- A fixed tail fin that steadies a cargo drone in yaw while it cruises. Steering is done elsewhere.
- It stands on the centre line of a 2.6 mm thick plastic shell. Datum: the front one of two 3.2 mm holes, which lie 120 mm apart, fore and aft.
- The shell's crown falls toward the tail: 12 mm above the datum at 66 mm ahead of it, 32 mm below at the rear hole, and 102 mm below at 265 mm aft.
- Side area needed: at least 0.08 m².
- Air speed up to 35 m/s. A gust from the side gives about 70 N, centred some 150 mm up.
- The shelter's roof leaves 570 mm above the datum.
- Sun, rain, -20 to +40 °C.
- Yearly need: 20.

At 20 a year a hollow fin is easiest to print in PA12 powder, because the foot can follow the curved shell exactly and the inside needs no joint.

The fin rises about 300 mm above the front hole. Its chord is about 330 mm at the shell and 172 mm at the tip. With the part that reaches down to the falling shell behind that hole, this gives 0.086 m². It thins toward a 12 mm tip, since the bending moment falls to nothing there.

The skin is 2.4 mm thick. Three upright webs of 3 mm tie its two sides together, so that the broad faces don't breathe under the gust. They stop short of the foot, so the hollow stays one space. The rear two stop short of the tip as well; the front one runs up into the sloping leading edge.

The gust's moment at the foot is about 70 N x 0.15 m = 10.5 N m. The foot is narrow, so two screws alone would hold that badly. It is bonded along its whole edge, with a 0.09 mm gap for the glue. Self-tapping screws from inside the shell enter two solid bosses, and locate and clamp the fin.

CAD program (CadQuery, mm):

```python
"""Fin. z is up and the nose points to -y. The datum, the front hole in the shell, lies at x = 0, y = 660, z = 235.5."""

import math
import cadquery as cq

NOSE_Y, TAIL_Y = -820, 1010  # the tail end
WIDTH, CROWN = (404, 80, 3.1, 2.3), (275, 80, 1.7, 2.8)
RIM_BOND = 0.09
FIN_ROOT, FIN_TIP = (125, 537, 925, 30), (538, 728, 900, 12)  # height, leading edge, trailing edge, thickness
FIN_WALL, FIN_EDGE, FIN_SCREW_Y, FIN_WEB_Y = 2.4, 0.8, (660, 780), (690, 750, 805)
TAPPING_PILOT = 2.3


def polar(radius, angle):
    return radius * math.cos(math.radians(angle)), radius * math.sin(math.radians(angle))


def girth(line, y):
    """Half width or crown of the fuselage at a station."""
    size, at, fore, aft = line
    u, power = ((at - y) / (at - NOSE_Y), fore) if y < at else ((y - at) / (TAIL_Y - at), aft)
    return size * math.sqrt(max(1 - u ** power, 0))


def on_skin(y):
    """A place on the crown, its z pointing outward."""
    along = (girth(CROWN, y + 1) - girth(CROWN, y - 1)) / 2
    return cq.Plane(origin=(0, y, girth(CROWN, y)), xDir=(1, 0, 0), normal=(0, -along, 1))


def arch(y, width, height, steps=10):
    """Half an oval across the fuselage, from its left end to its right."""
    turns = [polar(1, 180 * k / steps) for k in range(steps + 1)]
    points = [cq.Vector(width * c, y, height * s) for c, s in turns]
    tangents = [cq.Vector(0, 0, way * height * math.pi / steps) for way in (1, -1)]
    return cq.Edge.makeSpline(points, tangents, parameters=[float(k) for k in range(steps + 1)], scale=False)


def hull(bond):
    """The upper half of the fuselage, so far outside its skin."""
    sections = []
    for k in range(23):
        y = (NOSE_Y + TAIL_Y) / 2 - polar((TAIL_Y - NOSE_Y) / 2, 2 + 8 * k)[0]
        width, height = girth(WIDTH, y) + bond, girth(CROWN, y) + bond
        rim = cq.Edge.makeLine(cq.Vector(-width, y, 0), cq.Vector(width, y, 0))
        sections.append(cq.Wire.assembleEdges([arch(y, width, height), rim]))
    return cq.Solid.makeLoft(sections)


FIN_SCREWS = [on_skin(y) for y in FIN_SCREW_Y]


def fin_body(wall):
    sections = []
    for z, lead, trail, thick in (FIN_ROOT, FIN_TIP):
        z, chord, half = z - wall, trail - lead, thick / 2 - wall
        nose, tail = lead + 1.3 * wall, trail - 0.075 * chord * wall
        sides = [
            cq.Edge.makeBezier([
                cq.Vector(0, nose, z),
                cq.Vector(way * 4 * half / 3, nose, z),
                cq.Vector(way * 4 * half / 3, lead + chord / 2, z),
                cq.Vector(way * FIN_EDGE, tail, z),
            ])
            for way in (1, -1)
        ]
        edge = cq.Edge.makeLine(cq.Vector(FIN_EDGE, tail, z), cq.Vector(-FIN_EDGE, tail, z))
        sections.append(cq.Wire.assembleEdges([*sides, edge]))
    return cq.Solid.makeLoft(sections)


cavity = cq.Workplane(obj=fin_body(FIN_WALL))
for y in FIN_WEB_Y:
    foot = girth(CROWN, y) + 16
    web = cq.Workplane("XY", origin=(0, y, foot)).box(40, 3, FIN_TIP[0] - 20 - foot, centered=(True, True, False))
    cavity = cavity.cut(web)

fin = cq.Workplane(obj=fin_body(0)).cut(cavity)
for place in FIN_SCREWS:
    boss = cq.Workplane(place).workplane(offset=-4).box(40, 10, 18, centered=(True, True, False))
    fin = fin.union(boss.intersect(fin_body(FIN_WALL / 2)))
fin = fin.cut(hull(RIM_BOND))
for place in FIN_SCREWS:
    fin = fin.cut(cq.Workplane(place).circle(TAPPING_PILOT / 2).extrude(12, both=True))

result = fin
```
